Design the disc for an 11:1 cycloidal gearbox. Two identical discs work half a turn apart, so we need 4,000 a year.

Each disc orbits the main axis at 4 mm and 2,000 r/min. It runs directly on sixteen 8 mm rollers round a 43.95 mm cam, with 0.05 mm of clearance. Outside, it rolls on twelve fixed rollers, 20 mm across, on a 170 mm circle. Its turning is taken off by eight rollers, 19.92 mm across, on a 100 mm circle, with 0.04 mm of play each way. These are slid in from one side.

The pair has 28 mm of width, of which 4 mm is a gap between them. At a start the ring takes 545 N m, half from each disc. The disc may run 45 K warmer than the ring. Keep backlash low, but it must never bind.

Twelve fixed rollers and 11:1 call for eleven lobes. The disc is 12 mm thick. Its bore is the rollers' outer race: 43.95 + 16 + 0.05 = 60 mm, ground to H6. The eight holes are 28 mm, the roller path of 20 mm plus twice the orbit. At least 6 mm of steel is left between hole and bore, and 6.9 mm between hole and lobe root. With an even number of holes, the second disc can be the same piece set half a turn round.

The lobes have 0.1 mm of play. A disc 45 K warmer grows by 79 x 11.5e-6 x 45 = 0.04 mm at the crest, and the rest covers movement in hardening. A 0.6 mm profile correction lets three or four rollers close together and share the load.

100Cr6, through-hardened, serves as race and flank alike. The lobes are milled under size by their growth and the disc is quenched in a press. Faces, race and holes are ground afterwards.

The model, in CadQuery:

```python
"""Cycloid disc."""

import math
import cadquery as cq


def polar(r, angle, *z):
    return (r * math.cos(math.radians(angle)), r * math.sin(math.radians(angle)), *z)


def turned(point, angle):
    c, s = polar(1, angle)
    return (point[0] * c - point[1] * s, point[0] * s + point[1] * c, *point[2:])


def spaced(count, start=0):
    return [start + k * 360 / count for k in range(count)]


RATIO = 11
THROW = 4
PIN_PCD = 170
PINS = RATIO + 1
RING_ROLLER_D = 20
FLANK_PLAY = 0.1
FLANK_SHIFT = 0.6  # profile correction: each roller's gap grows with its lever, so that they close together; 47 arc minutes of backlash in all
DISC_T = 12
DISC_BORE = 60
OUTPUT_PINS = 8
OUTPUT_PCD = 100
OUTPUT_ROLLER_D = 20
DISC_HOLE = OUTPUT_ROLLER_D + 2 * THROW


def cycloid(angle):
    """A point of the disc's flank: the path of a ring roller's centre, less the roller's radius and the flank's play.
    Pin circle and roller are both taken larger by the profile correction, so that three or four rollers share the load."""
    (cx, cy), (ex, ey) = polar(PIN_PCD / 2 + FLANK_SHIFT, angle), polar(THROW, PINS * angle)
    nx, ny = cx - PINS * ex, cy - PINS * ey
    inward = (RING_ROLLER_D / 2 + FLANK_SHIFT + FLANK_PLAY) / math.hypot(nx, ny)
    return (cx - ex - nx * inward, cy - ey - ny * inward)


lobe = [cycloid(k * 360 / RATIO / 60) for k in range(61)]
outline = cq.Workplane("XY")
for angle in spaced(RATIO):
    outline = outline.spline([turned(p, angle) for p in lobe])

disc = (
    outline.wire()
    .extrude(DISC_T)
    .faces(">Z")
    .workplane(origin=(0, 0, 0))
    .hole(DISC_BORE)
    .polarArray(OUTPUT_PCD / 2, 0, 360, OUTPUT_PINS)
    .hole(DISC_HOLE)
)
disc = (
    disc.edges("%CIRCLE")
    .filter(lambda e: e.radius() > DISC_HOLE or e.Center().z > 1)
    .chamfer(0.5)
)

result = disc
```
